A lift's mast is a 100 mm square steel tube with 8 mm corner radii, welded upright on a 12 mm foot plate. Design the piece that stiffens this corner; two stand on the front face and two on the rear, 240 a year in all. The foot plate runs at least 88 mm beyond each of these faces and is bolted down 20 mm beyond the front one and 5 mm beyond the rear one, 80 mm either side of the middle. On the rear, a belt 30 mm wide passes through the plate on the centre line, 60 mm or more from the mast. Payload and a push on the raised carriage bring up to 400 N m, fore and aft, to the joint. The carriage surrounds the mast with 4 mm of clearance. At the bottom it lands on 50 mm rubber buffers, which must be free to compress by 20 mm before it meets steel.

The buffers leave 30 mm of height, so the gusset is 30 mm high and spreads sideways instead: 45 mm along the foot plate, past the line of the bolts. Set 36 mm either side of the middle, it bears on the flat of the mast, inside the corner radius, and leaves the belt free.

Strength is easy. If the gussets carried the whole 400 N m alone, with about 150 mm between front and rear pairs, each would see 400/0.15/2 = 1,330 N. On a foot 39 × 6 mm that is 6 MPa. The edge on the mast is worse off: it is 24 × 6 mm, and the force acts about 25 mm out from it. That bends it with 34 N m, or 60 MPa at most, a quarter of the yield strength of S235. Their use is to stop the foot plate from flexing beside the mast.

It is laser-cut from 6 mm S235, which welds to both neighbours. The inner corner is cut off by 6 mm to pass over the weld between mast and plate. The outer end keeps an 8 mm edge, so the weld doesn't melt away a sharp tip.

The model, in OpenSCAD:

```openscad
// Gusset.

$fn = 96;

GUSSET_W = 45;
GUSSET_H = 30;
GUSSET_T = 6;

rotate([90, 0, 90])
    linear_extrude(GUSSET_T, center = true)
        polygon([
            [6, 0], [GUSSET_W, 0], [GUSSET_W, 8],
            [8, GUSSET_H], [0, GUSSET_H], [0, 6]
        ]);
```
